Two fixed stops end the swing of a servo's crank at ±50°. Each stands on a flat seat, 19 mm from the crank axis, one on either side. A rotating tab, 1.5 mm thick, passes between 5.5 and 7.0 mm above the seat; its edges lie 30.9° to each side of its middle, which points straight down at mid travel. The crank arm sweeps 10 mm above the seat. Below the seat an M3 thread ends at 5.5 mm depth, and gear teeth run at 7.6 mm. The drive pushes the tab with 3.4 N m; harder pushes are caught elsewhere. Stops must be removable. 800 are needed a year.

The tab touches 18.8 mm from the axis, so the push is 3.4 / 0.0188 = 181 N. The stop's diameter sets the angle. A 6 mm cylinder takes asin(3 / 19) = 9.1°, so 90 − 30.9 − 9.1 = 50°.

A plain sleeve over an M3 screw is the simplest removable stop, turned and drilled from 303 bar with a 3.2 mm bore. Its length is 6.5 mm. With 5.5 mm below the seat that makes 12 mm, so a standard M3 × 12 screw ends flush in its thread and stays 2.1 mm off the gear. The 2.4 mm screw head then clears the arm by 1.1 mm.

The price is a short contact: the tab overlaps the sleeve by 1 mm, of which 0.7 mm is below the chamfer. Bending at the chamfered foot, 5.4 mm over 3.8 mm, is about 181 × 5.9 / 11.7 = 91 MPa, while the tightened screw holds the foot on its seat.

The part in CadQuery (millimetres):

```python
"""Stop sleeve."""

import cadquery as cq

M3 = 3
EDGE = 0.3
STOP_D = 6
STOP_L = 6.5
LOOSE = 0.2

# The outer corners and both mouths of the bore are chamfered.
sleeve = (
    cq.Workplane("XY")
    .circle(STOP_D / 2)
    .circle((M3 + LOOSE) / 2)
    .extrude(STOP_L)
    .edges("%CIRCLE")
    .chamfer(EDGE)
)

result = sleeve
```
